An electric actuator that lifts a mower's deck pushes forward, and its rear eye must be held on top of a frame rail. The eye is 26 mm wide on an 8 mm pin, 45 mm above the rail, and one lug stands on each side of it. Ahead of the pin, the actuator's wider gear housing begins at 14 mm, reaches 22 mm below the pin's axis and tilts down by up to 6 degrees. Peak thrust is 1,800 N, shared by the two lugs. Each mower has two actuators, so 3,200 lugs are needed a year.

Each lug takes 900 N rearward at 45 mm above the rail, a moment of 41 N m at its foot. I cut it from 6 mm S235 by laser and weld it down; a flat plate needs no folding or machining.

The foot is 78 mm long and reaches 68 mm behind the pin, with a sloping back that braces the eye against the thrust. Bending at the foot is then 41,000/(6 x 78 x 78/6) = 7 MPa. The length serves the weld more than the plate.

At the front the lug stops 10 mm from the pin's centre. The housing's lower corner comes back to about 11.6 mm when it tilts, so it still clears. The hole is 8.4 mm, which lets the pin pass through two lugs after welding and coating. Pressure under the pin is 900/(8 x 6) = 19 MPa.

The part in FreeCAD (millimetres):

```python
"""Actuator lug. Origin in the pin's hole."""

import FreeCAD as App
import Part
from FreeCAD import Vector

RAIL = 50
RAIL_Z = 297
RAIL_TOP = RAIL_Z + RAIL / 2
LUG_T = 6
ROD_PIN_D = 8
PIN_PLAY = 0.2
ACTUATOR_PIN = (-80, 367)

foot = RAIL_TOP - ACTUATOR_PIN[1]
corners = [(-10, foot), (-10, 12), (14, 12), (68, foot + 6), (68, foot)]
points = [Vector(-LUG_T / 2, y, z) for y, z in corners]
lug = Part.Face(Part.makePolygon(points + points[:1])).extrude(Vector(LUG_T, 0, 0))

# Round the two upper corners
for y, z, radius in [(-10, 12, 8), (14, 12, 12)]:
    edges = [e for e in lug.Edges if (e.CenterOfMass - Vector(0, y, z)).Length < 1e-3]
    lug = lug.makeFillet(radius, edges)

hole = Part.makeCylinder((ROD_PIN_D + 2 * PIN_PLAY) / 2, LUG_T + 2, Vector(-LUG_T / 2 - 1, 0, 0), Vector(1, 0, 0))
lug = lug.cut(hole)

result = lug
Part.show(result)
```
